- The light on a robot's face: it must glow amber as one band, seen from across a room.
- Datum: the axis of the drum-shaped head, radius 80 mm. "Outward" is the direction in which the lamps shine.
- The drum has an opening 124 mm long and 22 mm high, which this part covers.
- Behind it, a board with a row of amber LEDs has its face 69.6 mm from the axis.
- The drum is 191 mm long, and the part must stay on it.
- It nods with the head by ±30° and carries no load beyond a touch.
- Indoor light and room temperature.
- One for each robot, 20 a year.

Separate LEDs look like dots unless their light can spread and scatter first. The visor therefore bulges out from the drum: its inner face lies 87 mm from the axis, 17 mm ahead of the board. The amber resin is translucent and not clear.

Its outside is part of a cylinder of 24 mm radius, set 66 mm from the head's axis. It stands 10 mm proud and is about 42 mm high and 158 mm long, with 3 mm rounding at the ends.

The front wall is 3 mm thick. The hollow behind it is 134 mm long and some 34 mm high at the drum, so no edge of it shades the opening.

What remains touches the drum and takes the glue: about 4 mm along each side and 12 mm at each end, cut to the drum's radius plus 0.05 mm. Resin printing gives this shape its smooth skin at 20 a year without a mould.

The model, in CadQuery:

```python
"""Visor. Its z axis points out from the tilt axis."""

import cadquery as cq

HEAD_R = 80
VISOR_L = 158
VISOR_R = 24
VISOR_AT = 66

visor = (
    cq.Workplane("YZ", origin=(-VISOR_L / 2, 0, VISOR_AT))
    .circle(VISOR_R)
    .extrude(VISOR_L)
    .edges("%CIRCLE")
    .fillet(3)
)
hollow = (
    cq.Workplane("YZ", origin=(-VISOR_L / 2 + 12, 0, VISOR_AT))
    .circle(VISOR_R - 3)
    .extrude(VISOR_L - 24)
)
head = (
    cq.Workplane("YZ", origin=(-VISOR_L / 2 - 1, 0, 0))
    .circle(HEAD_R + 0.05)
    .extrude(VISOR_L + 2)
)

result = visor.cut(hollow).cut(head)
```
